The driver turns a scissor car jack by hooking a crank into an eye on the end of its screw. The hook is 10 mm round bar, the crank has a 200 mm throw, and a strong push is 250 N. The eye sits centrally on the screw's 28 mm shoulder, whose end face is flat over 24 mm, and may stand out from it by 40 mm. The jack's load goes through the shoulder and never reaches the eye. The crank is often held at a slant, and 100,000 eyes are needed a year.

Only torque arrives here: 250 N x 0.2 m = 50 N m. A weld can carry that, and a welded eye leaves the screw a plain bar that is simple to upset and roll. Low-carbon C10C welds well and can be cold-headed to a ring, trimmed and pierced on one machine.

The hole is 13 mm, 3 mm more than the hook, and its edges are rounded by 2.5 mm so that the hook can work at a slant. Around it lies a ring of 33 mm diameter and 9 mm thickness.

One side is trimmed flat, 13 mm from the centre. This gives a foot about 20 mm long, inside the shoulder's flat face, and leaves 6.5 mm of metal under the hole. The eye stands out by 29.5 mm. Its outer edges have a 3.5 mm radius.

The model, in CadQuery:

```python
"""Drive eye. The origin is the hole's centre; the flat faces -x and meets the shoulder's end face at x = -13."""

import cadquery as cq

SEAT_X = 9
BEARING_H = 12
RING_H = 4
BEARING_Z = SEAT_X + RING_H
SHOULDER_L = 6
SHOULDER_Z = BEARING_Z + BEARING_H
SHOULDER_TOP = SHOULDER_Z + SHOULDER_L
EYE_Z, EYE_D, EYE_HOLE_D, EYE_T, EYE_R, EYE_HOLE_R = 44, 33, 13, 9, 3.5, 2.5

section = (
    cq.Sketch()
    .push([((EYE_D + EYE_HOLE_D) / 4, 0)])
    .rect((EYE_D - EYE_HOLE_D) / 2, EYE_T)
    .reset()
    .vertices(">X")
    .fillet(EYE_R)
    .reset()
    .vertices("<X")
    .fillet(EYE_HOLE_R)
    .reset()
)

eye = cq.Workplane("XZ").placeSketch(section).revolve(360, (0, 0, 0), (0, 1, 0))

flat = (
    cq.Workplane("YZ")
    .workplane(offset=SHOULDER_TOP - EYE_Z)
    .rect(2 * EYE_D, 2 * EYE_D)
    .extrude(-EYE_D)
)

result = eye.cut(flat)
```
